This part carries a 100 W servo in a robot's forearm and lets the fitter tension its toothed belt.

Measure from the motor's axis, x along the belt, z across it. The forearm casting has a window 48 mm in x by 46 mm in z, with four M4 threads at x = ±14, z = ±30. They lie in a milled pocket 53 mm in x by 76 mm in z, with corners of 6.5 mm radius. The motor is screwed to this part first and goes in through the window from outside, so that its body lies inside. Its flange is 40 mm square with a 30 mm pilot 3 mm long, and it has four holes for M3 on a 46 mm circle at 45°. It bears on this part level with the pocket's floor. Outside, the pulley's hub starts 6 mm above that floor.

The motor weighs 0.62 kg. The belt pulls with up to 80 N from torque, plus its tension. Allow 1 mm of adjustment each way. 300 robots a year use one each.

Everything lies in one plane, so a flat plate does the job: S235, 5 mm thick, which leaves 1 mm to the pulley's hub. It measures 48 x 74 mm, with its corners rounded to 6 mm to clear the pocket's. That bridges the window by 14 mm at both ends and can still slide in the pocket.

Four slots, 4.5 mm wide with centres 2 mm apart, give the ±1 mm along the belt. Once tight, four M4 hold about 4 x 4 kN x 0.15 = 2.4 kN by friction, far above the belt's pull. They sit beyond the motor's square, so a key reaches them with the motor in place.

The outline, slots and a 29 mm hole are laser-cut. The hole is then bored to 30 mm, because the pilot has to place the shaft and a laser edge is too rough for that fit. The M3 threads go right through the plate.

CAD program (CadQuery, mm):

```python
"""Bend motor plate. The origin lies on the motor's axis, in the face that the motor bears on; x runs along the belt, y across it (the brief's z), and z outward to the pulley."""

import cadquery as cq

LEAD_IN = 0.5
CLEAR = {3: 3.4, 4: 4.5, 5: 5.5, 6: 6.6, 8: 9, 10: 11, 12: 13.5, 16: 18}

# 200 V AC servo with a 24 V spring brake and a 17-bit absolute encoder
SERVO_PILOT = 30
SERVO_SCREWS_PCD = 46
SERVO_SCREWS_COUNT = 4
SERVO_SCREWS_SIZE = 3
SERVO_SCREWS_START = 45

MOTOR_PLATE_T = 5
PLATE_SLOT = 3
J5_PLATE = (48, 74)
J5_PLATE_HOLES = (28, 60)

plate = cq.Workplane("XY").rect(*J5_PLATE).extrude(MOTOR_PLATE_T).edges("|Z").fillet(6)

# motor pilot: H7, with a lead-in
plate = (
    plate.cut(cq.Workplane("XY").circle(SERVO_PILOT / 2).extrude(MOTOR_PLATE_T))
    .faces("<Z")
    .edges(cq.selectors.RadiusNthSelector(-1))
    .chamfer(LEAD_IN)
)

# The slots let the plate slide to tension the belt.
slots = (
    cq.Workplane("XY")
    .rarray(*J5_PLATE_HOLES, 2, 2)
    .slot2D(PLATE_SLOT - 1 + CLEAR[4], CLEAR[4])
    .extrude(MOTOR_PLATE_T)
)

# motor screws, tapped through
screws = (
    cq.Workplane("XY")
    .polarArray(SERVO_SCREWS_PCD / 2, SERVO_SCREWS_START, 360, SERVO_SCREWS_COUNT)
    .circle(SERVO_SCREWS_SIZE / 2)
    .extrude(MOTOR_PLATE_T)
)

result = plate.cut(slots).cut(screws)
```
